Wanted: a right-handed propeller for a ducted underwater thruster, 180 a year. A left-handed one will be made in the same number.

The duct's bore is 116 mm at the blades. Along the shaft, z grows away from the motor. The duct's hub ends at z 107 and the duct itself at z 147. The shaft's end is a plain stub, 7 mm across, up to z 131, with an M4 thread in its end face. A loose pin, 3 mm across and 20 long, lies across the stub at z 113. It drives the propeller, and nothing else keeps it from falling out.

The motor gives 0.5 N m for good and 1.2 N m at its peak. We hope for 53 N of thrust in bursts, and it must also pull well in reverse. Expect sand, weed and salt water. It has to come off with one key.

Twisted blades in two hands would need two costly moulds for 180 pieces each. Printing in PA12 powder needs none, and the nylon is tough enough for sand and weed.

The diameter is 112 mm, which leaves 2 mm to the duct. Five blades have a pitch of 60 mm. Their sections are ellipses, alike at both edges, so they work in reverse too. They thin from about 4.5 mm at the hub to 2.3 at the tip. One blade carries 10.6 N at about 39 mm radius, which bends it with some 7 MPa where it leaves the hub.

The hub narrows from 36 to 20 mm in an arc, to let the flow close behind it. From the motor's side it has a slot, 21 x 3.3 mm and 6 deep, which takes the pin and shuts it in at both ends. At 1.2 N m each end of the pin presses with about 88 N on 19 mm², or 4.6 MPa.

The bore is 7.24 mm. Four millimetres of hub remain beyond the stub, under the head of one M4 screw. The nylon creeps under that head, so the screw's grip fades, and reversing could then shake it out and lose both propeller and pin. Medium thread lock in the shaft's thread therefore secures it, and the key still undoes it.

The model, in build123d:

```python
"""Right propeller."""

import math
from build123d import *

CLEAR = {2: 2.4, 3: 3.4, 4: 4.5, 5: 5.5, 6: 6.6, 10: 11}  # clearance holes
SHAFT_END = 131
PIN_Z = 113
PIN_D = 3
PIN_LEN = 20
STUB_D = 7
PROP_D, PROP_Z, PROP_END, PROP_HUB, PROP_PITCH, BLADES, BLADE_Z = 112, 109, 135, (36, 20), 60, 5, 120
BLADE_ROWS = [(9, 16, 5), (22, 21, 4), (38, 24, 3), (58, 22, 2.2)]  # radius, chord, thickness
FOOT = (Align.CENTER, Align.CENTER, Align.MIN)


def profile(points):
    """(diameter, z, radius of the arc that ends here) with the chamfers worked in; the ends of a profile meet end faces."""
    out = []
    for k, (d, z, *more) in enumerate(points):
        chamfer_size, arc = (*more, 0, 0)[:2]
        if not chamfer_size:
            out.append((d, z, arc))
            continue
        for near in (points[k - 1], points[(k + 1) % len(points)]):
            way = Vector(near[0] / 2 - d / 2, near[1] - z).normalized() * chamfer_size
            out.append((d + 2 * way.X, z + way.Y, 0))
    return out


def contour(outside, bore=None):
    """The closed half section of a turned piece; both profiles run toward +z."""
    bore = list(bore or [(0, outside[0][1]), (0, outside[-1][1])])
    if bore[0][0] == 0 and bore[0][1] != outside[0][1] and outside[0][0]:
        bore.insert(0, (0, outside[0][1]))
    if bore[-1][0] == 0 and bore[-1][1] != outside[-1][1] and outside[-1][0]:
        bore.append((0, outside[-1][1]))
    arcs = [(*p, 0, 0)[3] for p in bore[1:]] + [0]
    return profile(list(outside) + [(p[0], p[1], (*p, 0)[2], -arc) for p, arc in zip(bore, arcs)][::-1])


def half_section(outside, bore=None):
    points = contour(outside, bore)
    with BuildSketch(Plane.XZ) as sketch:
        with BuildLine():
            for (d0, z0, _), (d1, z1, arc) in zip(points, points[1:] + points[:1]):
                if arc:
                    RadiusArc((d0 / 2, z0), (d1 / 2, z1), arc)
                else:
                    Line((d0 / 2, z0), (d1 / 2, z1))
        make_face()
    return sketch.sketch


with BuildPart(mode=Mode.PRIVATE) as blade:
    for r, chord, thickness in BLADE_ROWS:
        with BuildSketch(Plane.YZ.offset(r)):
            with Locations((0, BLADE_Z)):
                Ellipse(chord / 2, thickness / 2, rotation=math.degrees(math.atan(PROP_PITCH / (2 * math.pi * r))))
    loft()
    Cylinder(PROP_D / 2, PROP_END, align=FOOT, mode=Mode.INTERSECT)
with BuildPart() as propeller:
    revolve(half_section([(PROP_HUB[0], PROP_Z), (PROP_HUB[1], PROP_END, 0, -60)]), Axis.Z)
    with PolarLocations(0, BLADES, start_angle=60):
        add(blade.part)
    with Locations((0, 0, PROP_Z)):
        Cylinder(STUB_D / 2 + 0.12, SHAFT_END - PROP_Z, align=FOOT, mode=Mode.SUBTRACT)
        Cylinder(CLEAR[4] / 2, PROP_END - PROP_Z, align=FOOT, mode=Mode.SUBTRACT)
        Box(PIN_LEN + 1, PIN_D + 0.3, PIN_Z - PROP_Z + PIN_D / 2 + 0.5, align=FOOT, mode=Mode.SUBTRACT)  # takes the drive pin

result = propeller.part
```
